- Closes the underside of a sealed case round a fuel cell stack; 300 a year.
- Datum: middle of the floor's front top edge. x across, y back, z up.
- Side walls: 20 mm aluminium 5083, inner faces at x ±228, from y 0 to 735, reaching down to z −10.
- Front: a cover plate presses a 2 mm sealing cord, in a 3 mm groove centred at z −3, on the floor's edge. The cord runs on over the walls' ends.
- A bar lies under the floor at y 0 to 17, and another on top at y 715 to 735. Both reach from wall to wall. The rear cover's sealing cord lies on the upper one.
- Two sliding shoes stand on it at x ±201.5 to 227.8, y 525 to 555. They carry half of a 62 kg stack (estimate): 0.76 kN each at 5 g.
- The stack's end plate hangs 0.5 mm above the floor at y 517 to 557, and its clamping springs 1 mm.
- Sweep air enters from below at x −130, y 60, by an M8 × 1 elbow with 6 mm of thread.
- Inside: damp air at up to 80 °C, 25 mbar above outside.

- **Plate:** 5083, 456 × 735 × 6 mm, cut by laser. It welds well to walls of the same alloy and stands damp air bare. Long spells above 65 °C can make it prone to stress corrosion, which is to be tested.
- **Thickness:** the front cord bears on the floor's edge. With 6 mm, the 3 mm groove has 1.5 mm of metal on either side. The elbow's 6 mm thread is also fully used and ends flush.
- **Welding:** the underside lies 4 mm above the walls' lower edges. That corner takes the weld from outside and leaves the inside flat for the shoes. A weld in the corner alone would not seal the case: the front bar fills the corner over 17 mm, and the seam above the weld stays open and leads out past the cords at both ends. So the floor's lower side edges are bevelled 5 mm × 45° from end to end. The weld fills the bevel, and is ground flush where the front bar goes on. At both end faces the seam is also cut out 5 mm deep and welded shut before milling. At the rear, the upper bar's seams with the floor and the walls lead out below the cord too, and are closed in the same way over their whole length.
- **Ends:** they are milled after welding, together with the walls, because the front cord crosses from one to the other and needs a single plane. For this the plate is cut 2 mm longer at each end. The program draws it as milled, 735 mm long. The walls need the same extra length, and each bar 2 mm more on the face that is milled with them; this is asked of their designers.
- **Strength:** each shoe stands close to a wall. Taken as a cantilever 30 mm wide, the floor sees 760 × 13.4 / (30 × 6² / 6) = 57 MPa at 5 g. At the wall, however, a 4 mm fillet alone would take this bending in its 2.8 mm throat: 760 × 13.4 / (30 × 2.8² / 6) = 260 MPa, where welded 5083 yields at about 125 MPa. With the bevel, the weld is 5 mm deep and sees 81 MPa.

CAD program (build123d, mm):

```python
"""Case floor, drawn in its place in the engine: the brief's datum lies at (0, -30, 253). The axes point the same way."""

import math
from build123d import *

X, Y, Z = Vector(1, 0, 0), Vector(0, 1, 0), Vector(0, 0, 1)
CUT = Mode.SUBTRACT
CASE_HALF = 248
CASE_Z0 = 243
CASE_WALL = 20
CASE_SKIN = 10
CASE_Y0 = -30
CASE_Y1 = 705
CASE_FLOOR_Z = CASE_Z0 + 4
FLOOR_BEVEL = 5  # filled by the welds to the walls, which so run on above the front sill
SWEEP_AT = (-130, 30, CASE_FLOOR_Z)  # air enters at the front and sweeps leaked hydrogen along the cells to the rear vents
CASE_INSIDE = (CASE_WALL - CASE_HALF, CASE_HALF - CASE_WALL)


def facing(at, way):
    return Plane(origin=at, z_dir=way).location


def plane_at(axis, level):
    """The sketch plane across an axis. Its sizes are (y, z) across X, (x, z) across Y and (x, y) across Z."""
    return {"X": Plane.YZ.offset(level), "Y": Plane.XZ.offset(-level), "Z": Plane.XY.offset(level)}[axis]


def prism(axis, corners, span, mode=Mode.ADD, grow=0, taper=0):
    """An outline of corners (u, v) or (u, v, radius), extruded over the span."""
    with BuildSketch(plane_at(axis, span[0])) as outline:
        with BuildLine():
            Polyline([c[:2] for c in corners], close=True)
        make_face()
        for u, v, radius in (c for c in corners if len(c) > 2 and c[2]):
            fillet(outline.vertices().sort_by_distance((u, v))[0], radius)
        if grow:
            offset(amount=grow)
    way = {"X": X, "Y": Y, "Z": Z}[axis] * math.copysign(1, span[1] - span[0])
    extrude(outline.sketch, abs(span[1] - span[0]), dir=way, taper=taper, mode=mode)


def oblong(us, vs, r=0):
    return [(us[0], vs[0], r), (us[1], vs[0], r), (us[1], vs[1], r), (us[0], vs[1], r)]


def block(xs, ys, zs, r=0, axis="Z", mode=Mode.ADD, taper=0):
    """A block whose edges along the axis are rounded."""
    us, vs, span = {"X": (ys, zs, xs), "Y": (xs, zs, ys), "Z": (xs, ys, zs)}[axis]
    prism(axis, oblong(sorted(us), sorted(vs), r), span, mode, taper=taper)


def bosses(points, way, d, length, mode=Mode.ADD):
    with Locations(*[facing(p, way) for p in points]):
        Cylinder(d / 2, length, align=(Align.CENTER, Align.CENTER, Align.MIN), mode=mode)


def bores(points, way, d, depth):
    bosses(points, way, d, depth, CUT)


def bore(at, way, d, depth):
    bores([at], way, d, depth)


with BuildPart() as floor:
    block(CASE_INSIDE, (CASE_Y0, CASE_Y1), (CASE_FLOOR_Z, CASE_Z0 + CASE_SKIN))  # as milled; the plate is cut 2 mm longer at each end
    chamfer(floor.faces().sort_by(Axis.Z)[0].edges().filter_by(Axis.Y), FLOOR_BEVEL)
    bore(SWEEP_AT, Z, 8, CASE_SKIN)

result = floor.part
```
